A hard drive sits with its circuit board facing the steel floor of its tray, and this part keeps the two apart electrically. The space between floor and drive is 0.15 mm. The floor is flat for 50.9 mm either side of its centreline and 145 mm long. Measured from its front edge, screw heads occupy the first 2.4 mm. The floor has ten staggered rows of 8 mm vents, alternately six and five, 15.3 mm apart in the row and 13 mm between rows, the rearmost row of six at 137 mm; they must stay open. Drive screws pass at 47.6 mm either side (36 and 112.2 mm back, 3.5 mm thread), and at 15 mm left and 46.7 mm right (62.9 and 139.5 mm back, 3 mm thread). The drive may run warm. 100,000 are needed a year.

Polyester of 0.1 mm insulates, and an adhesive back of 0.05 mm holds it without fasteners; together they fill the 0.15 mm given. One stroke of a steel-rule die cuts the outline and every hole.

The sheet is 101 mm wide and runs from 4 to 144.5 mm, clear of the screw heads in front and just short of the floor's rear edge. Its vents repeat the floor's 8 mm holes.

The two screws at 15 mm left get round holes of 3.4 mm. The six near the sides do not: even a 3.4 mm hole at 47.6 mm would leave a strip of only 1.2 mm to the film's edge, which tears when the backing is peeled. These places are notches instead, 4.5 mm wide and open to the side, reaching 6 mm in. One notch shape suits both thread sizes.

The model, in CadQuery:

```python
"""Film."""

import cadquery as cq

DRIVE_END, DRIVE_W, SMALL_W = 153.5, 101.6, 69.85
LARGE_HOLES = [(side * 95.25 / 2, DRIVE_END - y) for side in (-1, 1) for y in (41.28, 117.48)]
SMALL_HOLES = [((DRIVE_W - SMALL_W + side * 61.72) / 2, DRIVE_END - y) for side in (-1, 1) for y in (14, 90.6)]
FILM_T = 0.15
VENT_D, VENT_PITCH, VENT_Y, VENT_ROWS = 8, (15.3, 13), 137, 10
VENTS = [((i - 2.5 + row % 2 / 2) * VENT_PITCH[0], VENT_Y - row * VENT_PITCH[1]) for row in range(VENT_ROWS) for i in range(6 - row % 2)]
FILM_X, FILM_YS, FILM_HOLE, FILM_NOTCH = 50.5, (4, 144.5), 3.4, (12, 4.5)

film = (
    cq.Workplane("XY")
    .moveTo(0, sum(FILM_YS) / 2)
    .rect(2 * FILM_X, FILM_YS[1] - FILM_YS[0])
    .extrude(FILM_T)
    .edges("|Z")
    .fillet(1)
)
vents = cq.Workplane("XY").pushPoints(VENTS).circle(VENT_D / 2).extrude(FILM_T)
holes = cq.Workplane("XY").pushPoints(SMALL_HOLES[:2]).circle(FILM_HOLE / 2).extrude(FILM_T)
notches = (
    cq.Workplane("XY")
    .pushPoints([(FILM_X if x > 0 else -FILM_X, y) for x, y in LARGE_HOLES + SMALL_HOLES[2:]])
    .slot2D(*FILM_NOTCH)
    .extrude(FILM_T)
)

result = film.cut(vents).cut(holes).cut(notches)
```
